- Guides the moving copper stem of a vacuum interrupter and keeps it from turning, because a twist would tear the thin bellows round it.
- Datum: the outer face of the interrupter's lower end cap, with the stem upright. The cap is 1.5 mm thick and has a 28 mm hole.
- Stem: 24 mm across, with two flats 22 mm apart. With the contacts open, the flats reach 22 mm above the datum.
- Bellows: 29 mm bore, starting at the cap's inner face.
- Below the cap there is a round space 55 mm wide, cut off flat on one side 20.5 mm from the axis. A block on the stem stands 17 mm below the datum with the contacts open. It rises 9 mm to close them, and 3 mm more as they wear.
- The stem carries 630 A and runs warm. The space is dry and cannot be greased later.
- 3,000 a year.

The stem has to slide freely but must not turn, so the bore copies its section: 24.2 mm round with flats 22.2 mm apart at the tight upper end. That is 0.1 mm of play a side, and lets the stem turn only about 1.2°.

Injection-moulded PA6 slides dry on soft copper, and the mould gives the flatted bore without any machining. The bore has 0.5° of draft and the outside 1°, so that the part leaves the tool.

The tube is 27.8 mm wide at its root. It centres itself in the cap's 28 mm hole and clears the bellows by about 0.6 mm a side. It reaches 20 mm up, which stays on the stem's flats with the contacts open.

A 40 mm flange stops it against the cap, where a raised rim 2 mm wide is bonded. Flange and rim take 3 mm of height. The block comes within 17 − 9 − 3 = 5 mm of the cap, so 2 mm is left for tolerances.

The model, in CadQuery:

```python
"""Stem guide. Its flats keep the stem from twisting the bellows. Its tube centres it in the end cap, and the land on its flange is bonded there."""

import math

import cadquery as cq

CAP_HOLE = 28
STEM_D = 24
STEM_FLATS = 22
GUIDE_FLANGE, GUIDE_LAND, GUIDE_LONG, GUIDE_PLAY = (40, 2.2), 0.8, 20, 0.2
GUIDE_WALL = (CAP_HOLE - GUIDE_PLAY - STEM_D) / 2


def flatted(diameter, flats, z):
    """A round with two flats, which lie along X."""
    r, y = diameter / 2, flats / 2
    x = math.sqrt(r**2 - y**2)
    return (
        cq.Workplane("XY", origin=(0, 0, z))
        .moveTo(-x, -y)
        .lineTo(x, -y)
        .threePointArc((r, 0), (x, y))
        .lineTo(-x, y)
        .threePointArc((-r, 0), (-x, -y))
        .close()
    )


flange, thick = GUIDE_FLANGE
bottom = -GUIDE_LAND - thick

# The flange, with its land standing around the rim
guide = (
    cq.Workplane("XY", origin=(0, 0, bottom))
    .circle(flange / 2)
    .extrude(thick)
    .union(
        cq.Workplane("XY", origin=(0, 0, -GUIDE_LAND))
        .circle(flange / 2)
        .circle(flange / 2 - 2)
        .extrude(GUIDE_LAND)
    )
)

tube = flatted(STEM_D + 2 * GUIDE_WALL, STEM_FLATS + 2 * GUIDE_WALL, -GUIDE_LAND).extrude(
    GUIDE_LONG + GUIDE_LAND, taper=1
)

# The bore has its play at the top of the tube and widens towards the flange
widening = 2 * (GUIDE_LONG - bottom) * math.tan(math.radians(0.5))
bore = flatted(STEM_D + GUIDE_PLAY + widening, STEM_FLATS + GUIDE_PLAY + widening, bottom).extrude(
    GUIDE_LONG - bottom + 1, taper=0.5
)

result = guide.union(tube).cut(bore)
```
